A greased worm reducer needs bearings for its two slow shafts, four per machine and 1,200 a year, all to one drawing.

The shafts are steel, 9.96 mm in diameter. The bearings sit in reamed 14 mm holes in aluminium walls 5, 6 and 8 mm thick. With the wall's face as datum, one thrust face is wanted 8 mm into the hole's direction and the other 2 mm out on the near side; shoulders, hubs, sleeves or clips of the shafts run against them with about 0.1 to 0.2 mm of play.

The faster shaft turns at 110 rpm and pushes along its axis with about 52 N, either way. The slower one turns at 5 rpm and loads its bearing with up to 150 N across, next to an overhung gear. Nobody will re-grease them between overhauls.

Slow turning, modest load and grease suit a plain bronze bush better than a ball bearing. 150 N over 10 mm of bore and 10 mm of length is 1.5 MPa, which phosphor bronze carries easily.

The two thrust faces give the shape: an 8 mm body and a 2 mm flange. The flange is 18 mm across, so it rests on the wall around the 14 mm hole and gives the shaft's sleeve or clip a bronze face to rub on. The other end of the body is the second thrust face.

The body is 14.05 mm for a press fit. That squeezes the bore by about 0.03 mm, so I ream it to 10.05 mm and expect 10.02 mm once fitted, which leaves 0.06 mm of running play. Turning and reaming in one chucking keeps bore, body and flange true to each other.

The part in build123d (millimetres):

```python
"""Bush."""

from math import hypot
from build123d import *

PRESS = 0.05
LEAD_IN = 0.5
SHAFT_D = 10
BUSH_D = 14
BUSH_L = 8
BUSH_FLANGE = 2
BUSH_BORE = SHAFT_D + 0.05  # closes by 0.03 when pressed in


def outline(points, plane=Plane.XY):
    return Face(Wire.make_polygon([plane.from_local_coords(p) for p in points]))


def spin(points, plane=Plane.XY, mode=Mode.ADD):
    """Revolves (diameter, z) points about the plane's z axis."""
    points = [p for p, before in zip(points, [points[-1], *points]) if hypot(p[0] - before[0], p[1] - before[1]) > 1e-6]
    return revolve(outline([(d / 2, 0, z) for d, z in points], plane), Axis(plane.origin, plane.z_dir), mode=mode)


def stepped(z0, steps, bore=0, edge=LEAD_IN):
    """A turned piece from z0 through (diameter, z at its end) steps, its outer edges and its bore chamfered."""
    points, ds = [], [bore, *(d for d, _ in steps), bore]
    for before, (d, z1), after, z in zip(ds, steps, ds[2:], [z0, *(z for _, z in steps)]):
        points += [(d - 2 * edge, z), (d, z + edge)] if d - before > 4.5 * edge else [(d, z)]
        points += [(d, z1 - edge), (d - 2 * edge, z1)] if d - after > 4.5 * edge else [(d, z1)]
    mouth = 0.3 * bool(bore)
    spin([(bore, z0 + mouth), (bore + 2 * mouth, z0), *points, (bore + 2 * mouth, z1), (bore, z1 - mouth)])


with BuildPart() as bush:
    stepped(-BUSH_FLANGE, [(BUSH_D + 4, 0), (BUSH_D + PRESS, BUSH_L)], BUSH_BORE)

result = bush.part
```
